A small potentiometer reads the elbow angle of a rehabilitation machine through a gear that meshes with the drive pinion. This part hangs it under the tilting deck.

Datum: elbow axis and machine's mid-plane; x rearward, y to the far side, z up, deck level.
- The deck's underside is at z = 30. Two M4 studs point down from it at x = 33 and 49, y = 30.
- The potentiometer's shaft is parallel to the elbow axis at x = 37.5, z = 10.75, which is 39 mm from the axis. Its seat is at y = 14, facing the far side.
- It has an M7 bush with a nut, a 17 mm body, and a locating tab of 2.4 mm, 7.8 mm rearward of the shaft.
- A gear case turns beside it, 28 mm in radius, its side at y = 11.3.
- Loads are only light gear forces, but the gear's distance must hold.
- 1,500 a year, indoors.

The stud face is level and the sensor face upright, so this is an angle with one bend. I use 1.5 mm DC01 steel, laser cut and zinc plated. Steel keeps a thin bracket stiff, which matters here because a bracket that gives would change the gear's mesh and the reading.

Thickness is limited too. The seat is at y = 14, so the sheet's inner face comes to 12.5 and clears the gear case by 1.2 mm.

The upper flange is 30 mm long and reaches 7 mm past each stud; its 4.5 mm holes leave a little play to set the mesh before the nuts are tightened. The upright face tapers from the flange's full length to a 13 mm radius round the shaft, which gives the 17 mm body a full seat.

A 7.2 mm hole takes the bush, and a 3 mm hole takes the tab, so that the body cannot turn with its shaft.

The model, in CadQuery:

```python
"""Sensor bracket."""

from math import acos, atan2, cos, degrees, dist, radians, sin
import cadquery as cq

THIN = 1.5
SHEET = 2
CLEAR = {3: 3.4, 4: 4.5, 5: 5.5, 6: 6.6}  # clearance holes
MODULE = 2
PINION_TEETH = 23
PITCH_R = MODULE * PINION_TEETH / 2
DECK_Z = 32
SENSOR_TEETH = 16
SENSOR_ANGLE = 16
SENSOR_Y = 12.5
SENSOR_STUDS = [(33, 30), (49, 30)]
SENSOR_TAB = 7.8


def polar(r, angle, about=(0, 0)):
    return about[0] + r * cos(radians(angle)), about[1] + r * sin(radians(angle))


def touch(point, center, r, side):
    """Where a line from the point touches a circle; side 1 is counterclockwise of the point, -1 clockwise."""
    heading = degrees(atan2(point[1] - center[1], point[0] - center[0]))
    return polar(r, heading + side * degrees(acos(r / dist(point, center))), center)


SENSOR_AT = polar(PITCH_R + MODULE * SENSOR_TEETH / 2, SENSOR_ANGLE)

top, (front, y), (back, _) = DECK_Z - SHEET, *SENSOR_STUDS
bend = 2 * THIN
flange = (
    cq.Workplane("YZ")
    .workplane(offset=front - 7)
    .moveTo(y + 7, top)
    .lineTo(SENSOR_Y + bend, top)
    .tangentArcPoint((SENSOR_Y, top - bend), relative=False)
    .lineTo(SENSOR_Y, top - 6)
    .lineTo(SENSOR_Y + THIN, top - 6)
    .lineTo(SENSOR_Y + THIN, top - bend)
    .tangentArcPoint((SENSOR_Y + bend, top - THIN), relative=False)
    .lineTo(y + 7, top - THIN)
    .close()
    .extrude(back - front + 14)
)

left, right = (front - 7, top - 5), (back + 7, top - 5)
plate = (
    cq.Workplane("XZ")
    .workplane(offset=-(SENSOR_Y + THIN))
    .moveTo(*left)
    .lineTo(*touch(left, SENSOR_AT, 13, 1))
    .threePointArc(polar(13, -90, SENSOR_AT), touch(right, SENSOR_AT, 13, -1))
    .lineTo(*right)
    .close()
    # bush M7 and tab of a 16 mm potentiometer
    .moveTo(*SENSOR_AT)
    .circle(7.2 / 2)
    .moveTo(*polar(SENSOR_TAB, 0, SENSOR_AT))
    .circle(3 / 2)
    .extrude(THIN)
)

bracket = (
    flange.union(plate)
    .copyWorkplane(cq.Workplane("XY", origin=(0, 0, top)))
    .pushPoints(SENSOR_STUDS)
    .hole(CLEAR[4], THIN)
)

result = bracket
```
